A bundle of motor leads rises along a steel wall and then swings freely as a wheel steers. A bought clamp has to hold it where the free part begins, and this bracket holds the clamp.

The clamp is 110 mm wide, 24 high and 24 deep. Its back must stand 45 mm off the wall, upright, so that the leads run vertically. Two M6 x 35 screws, 94 mm apart, go through its full depth into the bracket.

The wall is 6 mm thick and has two large openings, which begin at and just above the clamp's height; between them a strip 40 mm wide is left, centred on the clamp. Allow for 200 N in any direction at the clamp's middle, as when a fitter steadies himself on it. The room is dry. One per truck, 200 a year.

The wall offers only a narrow strip and the clamp is wide, so the bracket is a T lying flat. Its neck, 24 mm wide, meets the strip with 8 mm to spare on each side for the weld. Its head is as wide as the clamp, 110 mm.

Cutting the T from 15 mm plate lets the clamp's screws go straight into its edge. An M6 thread there has 4.5 mm of steel on each side, and the head is 15 mm deep, while the screws reach 11 mm in. A bent sheet would need nuts behind it, close to the wall.

Pulled up or down with 200 N at 57 mm from the wall, the neck sees 11.4 N m, or 13 MPa in its 24 x 15 mm section. S235 will do. The inner corners are rounded to R8. Laser cutting gives the outline, and drilling and tapping finish it.

CAD program (CadQuery, mm):

```python
"""Clamp bracket, from the middle of the clamp's back: x points away from the wall, whose face lies on x = -45, and z points up."""

import cadquery as cq

BULK_X = 311
BULK_T = 6
BULK_BACK = BULK_X + BULK_T
CLAMP_W = 110
CLAMP_SCREWS = (-47, 47)
CLAMP_X = 362
BRACKET_T = 15
BRACKET_NECK = 24

root, neck, half = BULK_BACK - CLAMP_X, BRACKET_NECK / 2, CLAMP_W / 2
side = [(0, half), (-BRACKET_T, half), (-BRACKET_T, neck), (root, neck)]

bracket = (
    cq.Workplane("XY")
    .polyline(side + [(x, -y) for x, y in side[::-1]])
    .close()
    .extrude(BRACKET_T / 2, both=True)
)
bracket = bracket.edges("|Z").edges(
    cq.selectors.BoxSelector(
        (-BRACKET_T - 1, -neck - 1, -BRACKET_T), (-BRACKET_T + 1, neck + 1, BRACKET_T)
    )
).fillet(8)
bracket = bracket.edges("|Z and (>Y or <Y)").edges("<X").fillet(4)
bracket = (
    bracket.faces(">X")
    .workplane(origin=(0, 0, 0))
    .pushPoints([(y, 0) for y in CLAMP_SCREWS])
    .hole(6, BRACKET_T)
)

result = bracket
```
